Needed: the cover of a drone's folding arm, 60,000 a year, closing onto a lower half at z = 0, with the fold axis as origin and x outward. The lower half offers three screw towers, topped at z = -1.7 with seats 0.8 deep for 3.6 mm bosses, at (9.6, 0), (62.3, -0.8) and (88.3, -4); under the cover lie a pivot screw with an 8.5 mm washer, whose head reaches z = 5.9, and a 40 x 12 mm speed controller centred at x = 33 with its top at z = -1.6, which must be held down and whose two lamps must show. An 18.2 mm motor bell turns at (76.5, -2.5) from z = 7.4 upward, a lead enters from the body at the inner end, and the body's edge passes over that end at z = 7.7, on the line from (-13.3, -10) to (1.7, 7.3) with the arm open. Folding turns the arm 112 degrees, clockwise from above.

Height at the fold axis is tight: the pivot screw ends at 5.9 and the body's edge is at 7.7. A 1.2 mm ABS wall with its outside at 7.3 leaves 0.2 mm below and 0.4 mm above. From there the roof falls 2.4 degrees outward, and its edges are chamfered.

Three bosses reach into the towers' seats and take thread-forming screws from below, so no screw shows on top. Four ribs end 0.1 mm above the controller; they hold it without bending the board.

The pod's roof steps up to 8 mm and has a 19.6 mm opening, about 0.7 mm clear of the bell. A tapered slot over the controller takes a lamp window. The inner end is cut open so that the arm can swing under its lead. A bead 1.4 mm wide at the seam and 0.9 mm on the roof, 0.5 mm high at the sides and 0.15 mm on the roof, runs round the arm where it leaves the body. As the arm folds, the bead passes under the body's edge, and the gap there is only 7.7 - 7.45 = 0.25 mm. Every opening is drawn vertically, so the mould needs no slide.

The model, in CadQuery:

```python
"""Front right arm top."""

import math
import cadquery as cq

WALL, EDGE_R = 1.2, 1
DRAFT, SHUT_OFF = 1, 3.5  # degrees: on openings; on walls with a notch, where the mould's halves shut on each other
PILOT_D = 1.35
BOSS_D = 3.6
SPIGOT = 0.8
ARM_L, MOTOR_OFFSET = 76.5, 2.5  # the motor's place along and beside the arm
ARM_HALF, ARM_TAPER, BEAM_END = 9.5, 0.036, 60  # half width at the pivot, its loss for each mm
ARM_SIDE = 3.3
ARM_TOP = 7.3
ARM_FALL, ARM_FALL_FROM, ARM_CHAMFER = 2.4, 4, 38  # degrees, mm, degrees
TONGUE_L = 16  # the front arm reaches behind its pivot
FLANK_LINE, BEAD_W, BEAD_H = [(-13.3, -10), (1.7, 7.3)], 1.4, 0.5  # where the front arm leaves the body, and the bead round it there
POD_TURN = -7
POD_R = 16.3
POD = [(POD_R, POD_R, POD_R), (-5.5, POD_R, 8), (-21.5, 8.2, 6), (-21.5, -8.2, 6), (-5.5, -POD_R, 8), (POD_R, -POD_R, POD_R)]
POD_STEPS = [(0, 0), (2.7, 0.1), (4.7, 2.1)], [(4, 2.7), (6.4, 2.9), (8, 4.8)]  # height, inset
WINDOW = [(12.8, 2.9, 2.2), (12.8, -2.9, 2.2), (36.5, -2, 1.7), (36.5, 2, 1.7)]
ARM_SCREW_X, POD_SCREW_X, ARM_TOWER_Z, POD_WEB = 9.6, (-14.3, 11.9), -1.7, 10.8
LEAD_Z = 2.7
ESC_X = 33
ESC_W = 12
ESC_T = 0.8
ESC_Z = -2.4
ESC_RIBS = (-13, 13)
RIB_HALF = 0.52
BELL_D = 18.2


def slope(degrees):
    return math.tan(math.radians(degrees))


def rectangle(x0, x1, y0, y1):
    return [(x0, y0), (x1, y0), (x1, y1), (x0, y1)]


def outline(corners, inset=0, z=0):
    """A closed wire through corners (x, y, radius), moved inward by the inset."""
    count = len(corners)
    points = [cq.Vector(c[0], c[1], z) for c in corners]
    hand = math.copysign(1, sum(points[i - 1].cross(points[i]).z for i in range(count)))
    ways = [(points[(i + 1) % count] - points[i]).normalized() for i in range(count)]
    inward = [cq.Vector(-w.y, w.x, 0) * hand for w in ways]
    bends = []
    for i, corner in enumerate(corners):
        a, b = ways[i - 1], ways[i]
        p, q = points[i] + inward[i - 1] * inset, points[i] + inward[i] * inset
        tip = p + a * ((q - p).cross(b).z / a.cross(b).z)
        radius = corner[2] if len(corner) > 2 else 0
        if radius:
            radius = max(radius - math.copysign(1, a.cross(b).z * hand) * inset, 0.3)
        half = math.acos(a.dot(b)) / 2
        run = radius * math.tan(half)
        middle = tip + (b - a).normalized() * (radius * (1 / math.cos(half) - 1))
        bends.append((tip - a * run, middle, tip + b * run, radius))
    edges = []
    for (start, middle, end, radius), following in zip(bends, bends[1:] + bends[:1]):
        if radius:
            edges.append(cq.Edge.makeThreePointArc(start, middle, end))
        if (following[0] - end).Length > 1e-5:
            edges.append(cq.Edge.makeLine(end, following[0]))
    return cq.Wire.assembleEdges(edges)


def tier(corners, levels):
    """A solid through an outline at several levels (height, inset)."""
    return cq.Solid.makeLoft([outline(corners, inset, z) for z, inset in levels], True)


def rounded(solid, radius, *heights):
    """A solid with its level edges at those heights rounded."""
    return (
        cq.Workplane(obj=solid)
        .edges()
        .filter(lambda e: any(abs(e.Center().z - z) < 0.01 for z in heights))
        .fillet(radius)
    )


def prism(corners, z0, z1, draft=DRAFT):
    """An outline drawn from z0 to z1; it narrows on the way by the draft."""
    return tier(corners, [(z0, 0), (z1, abs(z1 - z0) * slope(draft))])


def pin(at, d, z0, z1, draft=DRAFT):
    """A round boss or core pin, d across at z0, that narrows toward z1."""
    height = abs(z1 - z0)
    return cq.Solid.makeCone(
        d / 2, d / 2 - height * slope(draft), height, cq.Vector(at[0], at[1], z0), cq.Vector(0, 0, z1 - z0)
    )


def block(x0, x1, y0, y1, z0, z1, draft=DRAFT):
    """A rib, pad or pocket of those sizes at z0, narrowing toward z1."""
    return prism(rectangle(*sorted((x0, x1)), *sorted((y0, y1))), z0, z1, draft)


def rib(x, y0, y1, thick, top, foot):
    """A straight rib across the arm, thicker toward its foot."""
    return block(x - thick / 2, x + thick / 2, y0, y1, top, foot, -0.6)


def boss(at, tip, root):
    return pin(at, BOSS_D, tip, root, -0.6)


POD_PLACE = cq.Location((ARM_L, -MOTOR_OFFSET, 0), (0, 0, 1), POD_TURN)
ARM_ROOF = cq.Plane((ARM_FALL_FROM, 0, ARM_TOP), (1, 0, -slope(ARM_FALL)), (slope(ARM_FALL), 0, 1))


def arm_half_width(x):
    return ARM_HALF - ARM_TAPER * x


def beam_plan():
    """The arm from above: round about the pivot, then straight to the tip of the tongue."""
    tip = (-TONGUE_L, -arm_half_width(-TONGUE_L))
    # the direction from the pivot to where the inner edge leaves the round root
    tangent = math.degrees(math.atan2(tip[1], tip[0]) - math.acos(ARM_HALF / math.hypot(*tip))) % 360
    side = 90 - math.degrees(math.atan(ARM_TAPER))
    reach = ARM_HALF / math.cos(math.radians((tangent - side) / 2))
    turn = math.radians((tangent + side) / 2)
    knuckle = (reach * math.cos(turn), reach * math.sin(turn), ARM_HALF)
    return [(BEAM_END, arm_half_width(BEAM_END)), knuckle, tip, (BEAM_END, -arm_half_width(BEAM_END))]


def above(plane, offset):
    """All that lies above a plane, to cut away."""
    return cq.Workplane(plane).workplane(offset=offset).box(300, 300, 50, centered=(True, True, False))


def arm_top_shape(wall=0):
    """The upper half of an arm as one solid; with a wall, the room inside it."""
    start = -1 if wall else 0
    beam = tier(beam_plan(), [(z, wall + z * slope(SHUT_OFF)) for z in (start, ARM_TOP - wall)])
    top = cq.Workplane(obj=beam).cut(above(ARM_ROOF, -wall))
    for side in (1, -1):
        shoulder = cq.Plane(
            (0, side * ARM_HALF, ARM_SIDE),
            (1, -side * ARM_TAPER, 0),
            (ARM_TAPER * slope(ARM_CHAMFER), side * slope(ARM_CHAMFER), 1),
        )
        top = top.cut(above(shoulder, -wall))
    if wall:
        levels = [(start, wall), (2.2, wall + 0.1), (3.4, 2.5), (3.6, 3.9), (5.8, 4.1), (6.8, 5.2)]
        return top.union(tier(POD, levels).moved(POD_PLACE))
    top = (
        top.edges()
        .filter(lambda e: e.Length() > BEAM_END / 2 and e.Center().z > ARM_SIDE + 1)
        .fillet(2 * EDGE_R)
    )
    for levels in POD_STEPS:
        top = top.union(rounded(tier(POD, levels).moved(POD_PLACE), EDGE_R, levels[1][0], levels[2][0]))
    return top


def arm_screws():
    return [(ARM_SCREW_X, 0), *[(POD_PLACE * cq.Location((x, 0, 0))).toTuple()[0][:2] for x in POD_SCREW_X]]


def beside_flank(near, far, reach=6):
    """A strip across the front arm, between two distances outside the flank of the body."""
    start, end = (cq.Vector(x, y, 0) for x, y in FLANK_LINE)
    along = (end - start).normalized()
    out = cq.Vector(along.y, -along.x, 0)
    first, last = start - along * reach, end + along * reach
    return [(p.x, p.y) for p in (first + out * near, first + out * far, last + out * far, last + out * near)]


def lead_way():
    """The opening for the lead. The front arm's tongue is open to the body, and swings under the lead."""
    top = LEAD_Z + 2.2
    slot = (
        cq.Workplane("YZ", origin=(-30, 0, 0))
        .polyline([(-8.3, -1), (-8.2, 2.6), (-5.3, top), (6, top), (6.2, 9), (12, 9), (12, -1)])
        .close()
        .extrude(60)
        .intersect(block(-20, -3.4, -12, 13, -1, 9))
    )
    mouth = cq.Workplane(obj=block(-22, -7, -8.2, 13, -1, 9, 0.6)).intersect(prism(beside_flank(-20, -1.4), -1, 9))
    return [slot, mouth]


def make_arm_top():
    skin, roof = arm_top_shape(), POD_STEPS[1][-1][0]
    bead = arm_top_shape(-BEAD_H).intersect(prism(beside_flank(0.4, 0.4 + BEAD_W), 0, ARM_TOP + 0.15, draft=2))
    top = skin.union(bead).cut(arm_top_shape(WALL))

    # screw bosses, webs that tie two of them to the wall, and the ribs that hold the speed controller down
    inside = [boss(at, 0, roof) for at in arm_screws()]
    inside += [
        rib(ARM_SCREW_X, -1, 0.7 - arm_half_width(ARM_SCREW_X), WALL, 0.1, roof),
        rib(POD_SCREW_X[0], -1, -POD_WEB, WALL, 0.1, roof).moved(POD_PLACE),
    ]
    inside += [
        block(ESC_X + x - RIB_HALF, ESC_X + x + RIB_HALF, side * (ESC_W / 2 - 1), side * (arm_half_width(ESC_X + x) - 0.6), 0, roof, -0.6)
        for x in ESC_RIBS
        for side in (1, -1)
    ]
    limit = skin.translate((0, 0, -WALL / 2))
    for piece in inside:
        top = top.union(cq.Workplane(obj=piece).intersect(limit))
    for at in arm_screws():
        top = top.union(pin(at, BOSS_D, 0, ARM_TOWER_Z - SPIGOT, 0.6))
    for x in ESC_RIBS:
        for side in (1, -1):
            top = top.union(
                block(ESC_X + x - RIB_HALF, ESC_X + x + RIB_HALF, side * (ESC_W / 2 - 1), side * (ESC_W / 2 + 0.05), 0, ESC_Z + ESC_T + 0.1, 0.6)
            )
    for at in arm_screws():
        mouth = ARM_TOWER_Z - SPIGOT
        top = top.cut(pin(at, PILOT_D + 0.05, mouth - 1, mouth + 8, 0.6))

    # openings for the motor, the lamp window and the lead
    top = top.cut(pin((0, 0), BELL_D + 1.4, roof - 2, roof + 1).moved(POD_PLACE))
    top = top.cut(prism(WINDOW, 3.5, roof + 1))
    for opening in lead_way():
        top = top.cut(opening)
    return top


result = make_arm_top()
```
